One front corner of a three-cylinder diesel generator unit needs a foot that joins the engine block to a cross beam below and also carries one arm of the radiator. Measured from the upper of two M12 threads, 64 mm apart one above the other in a flat upright pad on the block's side, the beam's level top lies 289 mm lower, with two M12 holes 51 and 96 mm out from the pad and 4 mm further back; the arm bolts to an upright face 37 mm forward, with M10 holes 107 mm out at 4 mm above and 59, 124 and 216 mm below the thread. The foot takes about 1.9 kN of weight and shaking force at 25 Hz, plus 220 N of radiator weight 330 mm ahead of that face (both estimates), in a warm, oily plant room; we need 200 a year.

Three faces at right angles have to be joined: the block's pad, the beam's top and the radiator arm's face. One 10 mm plate of S235, cut by laser and bent twice, gives all three without a weld or a tool of its own.

The upright plate is the arm's face. One flange turns back along the pad, the other back over the beam. The two bends lie on different edges and do not meet.

The beam's reaction, with the radiator's weight in it, acts 36 mm behind the middle of the upright plate: 2.12 kN x 36 mm = 76 N m. The radiator's overhang adds 0.22 x 335 = 74 N m. Across the 96 mm plate, less an 11 mm hole, that alone is 150,000 / (85 x 10² / 6) = 106 MPa. By the same sum a 6 mm plate would reach about 290 MPa and yield.

The inside bend radius is 16 mm. The pad's bolts sit far enough from the bend for their heads to lie flat. Holes are 13.5 mm for M12 and 11 mm for M10. The M12 holes start only 4 mm from the pad's bend and 8 mm from the beam's, where bending would draw them oval, so they are drilled after it. Paint keeps off rust.

The part in FreeCAD (millimetres):

```python
"""Near engine foot. The origin lies on the crank's axis, with +X forward and +Z up; the upper M12 thread is at (287, -136, 24).

side: -1 the near foot, at -Y; 1 the far one, its mirror image.
"""

import FreeCAD as App
import Part
from FreeCAD import Vector
from math import sqrt

CLEAR = {10: 11, 12: 13.5}
HEAVY_BEND_R = 16  # inside, in 10 mm plate
DECK_Z = 170
MOUNT_H = 40
MOUNT_TOP = DECK_Z + MOUNT_H
BEAM_X = 283
BEAM_T = 5
BEAM_TOP = MOUNT_TOP + BEAM_T
BEAM_SPOTS = [(BEAM_X, y) for y in (187, 232)]
CRANK_Z = 480
PAD_Y = 136
ENGINE_FOOT_SPOTS = [(287, 24), (287, -40)]
FOOT_X, FOOT_T = 324, 10
ARM_SPOTS = [(243, z) for z in (28, -35, -100, -192)]


def folded(t, start, corner, end, radius):
    """The section, in XY, of a sheet that runs along +X from start, bends at the outer corner and runs up to end."""
    (x0, _), (x1, y0), (_, y1) = start, corner, end
    outer = radius + t
    cx, cy = x1 - outer, y0 + outer

    def bend(r):
        return Part.Arc(Vector(cx, cy - r, 0), Vector(cx + r / sqrt(2), cy - r / sqrt(2), 0), Vector(cx + r, cy, 0)).toShape()

    edges = [
        Part.makeLine(Vector(x0, y0, 0), Vector(cx, y0, 0)),
        bend(outer),
        Part.makeLine(Vector(x1, cy, 0), Vector(x1, y1, 0)),
        Part.makeLine(Vector(x1, y1, 0), Vector(x1 - t, y1, 0)),
        Part.makeLine(Vector(x1 - t, y1, 0), Vector(x1 - t, cy, 0)),
        bend(radius),
        Part.makeLine(Vector(cx, y0 + t, 0), Vector(x0, y0 + t, 0)),
        Part.makeLine(Vector(x0, y0 + t, 0), Vector(x0, y0, 0)),
    ]
    return Part.Face(Part.Wire(edges))


side = -1

sole, inner = BEAM_TOP - CRANK_Z, PAD_Y + FOOT_T + HEAVY_BEND_R

web = Part.makeBox(FOOT_T, 262 - (inner + 4), 44 - (sole + 28), Vector(FOOT_X - FOOT_T, inner + 4, sole + 28))
corner = [e for e in web.Edges if abs(e.CenterOfMass.y - 262) < 1e-3 and abs(e.CenterOfMass.z - 44) < 1e-3]
web = web.makeFillet(10, corner)

pad = folded(FOOT_T, (262, PAD_Y), (FOOT_X, PAD_Y), (FOOT_X, inner + 10), HEAVY_BEND_R)
pad = pad.translated(Vector(0, 0, -62)).extrude(Vector(0, 0, 44 + 62))

base = folded(FOOT_T, (BEAM_X - 40, sole), (FOOT_X, sole), (FOOT_X, sole + 30), HEAVY_BEND_R)
base = base.rotated(Vector(0, 0, 0), Vector(1, 0, 0), 90).translated(Vector(0, inner + 4, 0))
base = base.extrude(Vector(0, 262 - (inner + 4), 0))

foot = web.multiFuse([pad, base]).removeSplitter()

holes = [Part.makeCylinder(CLEAR[12] / 2, FOOT_T, Vector(x, PAD_Y, z), Vector(0, 1, 0)) for x, z in ENGINE_FOOT_SPOTS]
holes += [Part.makeCylinder(CLEAR[12] / 2, FOOT_T, Vector(x, y, sole)) for x, y in BEAM_SPOTS]
holes += [Part.makeCylinder(CLEAR[10] / 2, FOOT_T, Vector(FOOT_X - FOOT_T, y, z), Vector(1, 0, 0)) for y, z in ARM_SPOTS]
foot = foot.cut(holes)

if side < 0:
    foot = foot.mirror(Vector(0, 0, 0), Vector(0, 1, 0))

result = foot
Part.show(result)
```
